On rough ground an 11.5 kg battery lying in a cart's bay must not jump, yet it has to slide in and out by hand under whatever holds it down. Taking the battery's top as datum, a vertical steel web across the bay is flat from 11.5 to 39.5 mm above it, with two M4 tapped holes 25 mm up and 80 mm either side of the middle; the web's lower edge is 3.5 mm above the battery. The part stands on the side the battery comes from, takes about 340 N upward in a 3 g jolt, and has to suit small differences in battery height; 400 a year.

The battery needs a smooth stop just above it, lower than the steel web. A block of HDPE, 200 mm long, 35 mm high and 20 mm thick, is screwed to the web with its underside 0.5 mm above the battery, so the case meets plastic and not the web's edge.

Battery heights vary, so the two holes are 7 mm for M4 screws and let the block be set 1.5 mm up or down. Each screw needs a wide washer, 12 mm across and 1.6 mm thick: a button head of 7.6 mm barely covers the hole, and with the block set fully up or down it falls 1.2 mm short of the hole's far edge and bears on one side only, while the washer still reaches 1 mm past that edge. The holes lie 24.5 mm above the block's underside, where the web is flat.

The lower front edge is bevelled, 14 mm deep and 8 mm high. A battery that comes in tilted is pressed down by it and doesn't catch. The section is the same over the whole length, so bevelled strip is sawn off and drilled, which needs no mould.

The model, in CadQuery:

```python
"""Battery keeper.

z = 0 is its underside, 0.5 mm above the battery's top, and y = 0 is the web's face; the battery comes from -y.
KEEPER_Z and KEEPER_HOLE_Z are heights above the ground, where the battery's top is at 311.
"""

import cadquery as cq

SET_HOLE = 7
KEEPER_L, KEEPER_H, KEEPER_T, KEEPER_X, KEEPER_Z, KEEPER_HOLE_Z, KEEPER_LEAD = 200, 35, 20, 80, 311.5, 336, (14, 8)

KEEPER_SECTION = [(0, 0), (0, KEEPER_H), (-KEEPER_T, KEEPER_H), (-KEEPER_T, KEEPER_LEAD[1]), (KEEPER_LEAD[0] - KEEPER_T, 0)]

holes = (
    cq.Workplane("XZ")
    .pushPoints([(way * KEEPER_X, KEEPER_HOLE_Z - KEEPER_Z) for way in (-1, 1)])
    .circle(SET_HOLE / 2)
    .extrude(KEEPER_T)
)

keeper = (
    cq.Workplane("YZ")
    .polyline(KEEPER_SECTION)
    .close()
    .extrude(KEEPER_L / 2, both=True)
    .cut(holes)
)

result = keeper
```
